Holds a welding torch neck on the end of an unpowered display arm. Datum: the centre of the arm's tool plate, on its outer face.

- The tool plate is 86 mm wide and has a 20 mm centre hole, 7.94 mm deep, and M6 threads 29 mm either side of it. M6 cap screws with 10 mm heads fit them.
- The torch has a shank 15.94 mm across and 28 mm long, below a 20 mm shoulder. A flat on the shank, 7 mm from its axis, is centred 15 mm below the shoulder and stops the torch from turning.
- The shoulder should stand 50 to 60 mm off the tool plate.
- Load: 2 N m at the shoulder.
- The part hangs at the far end of the arm, so keep it under 0.25 kg.
- The torch must come out with a hex key.
- Quantity: 60 a year.

Nearly everything is round about one axis, so I turn it from bar. In 6061-T6 it weighs about 0.16 kg; in steel it would be close to 0.5 kg and over the limit.

A 19.9 mm spigot, 4 mm long, centres it in the tool plate. The flange is 75 mm across and 5 mm thick, with 6.6 mm holes for the two screws. Their heads clear the body by 3 mm.

The body tapers from 42 to 28 mm and ends 55 mm out, where the torch's shoulder rests. The 16 mm bore runs right through, with a small lead-in.

An M6 cross thread at 40 mm height meets the flat. The wall there is 8 mm thick, so an 8 mm set screw has 7 mm of thread in it and stays below the surface.

The model, in FreeCAD:

```python
"""Torch holder."""

import FreeCAD as App
import Part
from FreeCAD import Vector

CLEAR = {6: 6.6, 8: 9, 10: 11, 12: 13.5}
CLAMP_SCREW = 6
HOLDER_D, HOLDER_T = 75, 5
TOOL_HOLES = [(-29, 0), (29, 0)]
HOLDER_FOOT_D, HOLDER_TOP_D, HOLDER_H = 42, 28, 55
SPIGOT_D, SPIGOT_L, LEAD_IN = 20, 4, 0.5
SPIGOT_FIT = SPIGOT_D - 0.1
SHANK_D = 16
GRUB_Z = 40
HOLDER_PROFILE = [(0, -SPIGOT_L), (SPIGOT_FIT / 2 - LEAD_IN, -SPIGOT_L), (SPIGOT_FIT / 2, LEAD_IN - SPIGOT_L), (SPIGOT_FIT / 2, 0),
                  (HOLDER_D / 2, 0), (HOLDER_D / 2, HOLDER_T), (HOLDER_FOOT_D / 2, HOLDER_T), (HOLDER_TOP_D / 2, HOLDER_H), (0, HOLDER_H)]

points = [Vector(x, 0, z) for x, z in HOLDER_PROFILE]
profile = Part.Face(Part.makePolygon(points + points[:1]))
holder = profile.revolve(Vector(0, 0, 0), Vector(0, 0, 1), 360)

holder = holder.cut(Part.makeCylinder(SHANK_D / 2, SPIGOT_L + HOLDER_H, Vector(0, 0, -SPIGOT_L)))
holder = holder.cut(Part.makeCone(SHANK_D / 2, SHANK_D / 2 + LEAD_IN, LEAD_IN, Vector(0, 0, HOLDER_H - LEAD_IN)))
for x, y in TOOL_HOLES:
    holder = holder.cut(Part.makeCylinder(CLEAR[CLAMP_SCREW] / 2, HOLDER_T, Vector(x, y, 0)))
holder = holder.cut(Part.makeCylinder(CLAMP_SCREW / 2, HOLDER_D, Vector(0, 0, GRUB_Z), Vector(-1, 0, 0)))

result = holder
Part.show(result)
```
